In a battery box for three AAA cells in series, this part joins the plus pole of one cell to the minus pole of its neighbour. Current is 60 mA, in a dry room.

Interfaces, measured from the box's roof downward:
- Two cell axes, 11 mm apart, both 5.15 mm below the roof.
- Plus pole: a pip that may stand only 0.8 mm out of the cell.
- Minus side: a coil spring, 5.5 mm outside and 4.6 mm inside, soldered on, pressing with about 3 N.
- Two guides, 18.4 mm apart, stand 1.3 mm out from the end wall and stop the cells' shoulders there. Behind them they leave a slot 20.2 mm wide and 0.5 mm deep, and they reach 3 mm below the roof.
- A slot of 3.3 x 0.5 mm through the 1.4 mm roof, midway between the cell axes and against the end wall, is free for holding the part.
- The box is 10.7 mm deep.

It is pushed in from the open side. Quantity: 200,000 a year.

Low current and a light spring load allow the simplest contact: a flat plate stamped from 0.4 mm DC01 steel. Nickel plating keeps the surface conducting and lets the spring be soldered on.

The plate is 20 mm wide and 9 mm high, so it spans both cells and slides in behind the guides. Two dimples, 0.6 mm high, stand on the cell axes at 11 mm pitch. One reaches out to meet a short plus pip. The other centres the spring: its foot is 4.0 mm across, inside a coil of 4.6 mm.

A tag 3.2 mm wide on the upper edge goes into the roof slot. Small barbs make it 3.6 mm wide, so they bite 0.15 mm into each end of the slot and hold the plate without glue or screws. The lower corners are rounded by 1 mm.

The model, in CadQuery:

```python
"""Bridge contact."""

import cadquery as cq

AAA_D = 10.3
AAA_PITCH = 11
BOX_TOP = 13.2
CONTACT_T, CONTACT_W, CONTACT_H, TAG = 0.4, 9, 9, (3.2, 4.9)
BRIDGE_TAG, TAG_BARB = 2.4, 0.2
DIMPLE_D, DIMPLE_H = 2.8, 0.6  # it meets the shortest plus pip of IEC 60086-2, 0.8 mm, or centres a spring
AAA_Z = BOX_TOP - AAA_D / 2


def contact_outline(width, tag):
    """Corners (x, y, radius) of a contact; its tag points to +y from the edge that lies on the box's roof."""
    half = [(width / 2, -CONTACT_H, 1), (width / 2, 0, 0.4), (TAG[0] / 2, 0, 0), (TAG[0] / 2, 0.5, 0), (TAG[0] / 2 + TAG_BARB, 0.6, 0), (TAG[0] / 2, 1.3, 0),
            (TAG[0] / 2, tag, 0.6)]
    return half + [(-x, y, r) for x, y, r in half[::-1]]


def contact_dimples(width):
    """One on the axis of each cell that a contact meets."""
    return [(x, AAA_Z - BOX_TOP) for x in sorted({(CONTACT_W - width) / 2, (width - CONTACT_W) / 2})]


width = CONTACT_W + AAA_PITCH
tag = BRIDGE_TAG

corners = contact_outline(width, tag)
plate = cq.Workplane("XY").polyline([c[:2] for c in corners]).close().extrude(CONTACT_T)
for x, y, r in corners:
    if r:
        plate = plate.edges(cq.selectors.NearestToPointSelector((x, y, CONTACT_T / 2))).fillet(r)

cone = cq.Solid.makeCone(DIMPLE_D / 2 + DIMPLE_H, DIMPLE_D / 2, DIMPLE_H)
dimples = cq.Workplane("XY").pushPoints(contact_dimples(width)).eachpoint(cone)
plate = plate.union(dimples.translate((0, 0, CONTACT_T))).cut(dimples)

result = plate
```
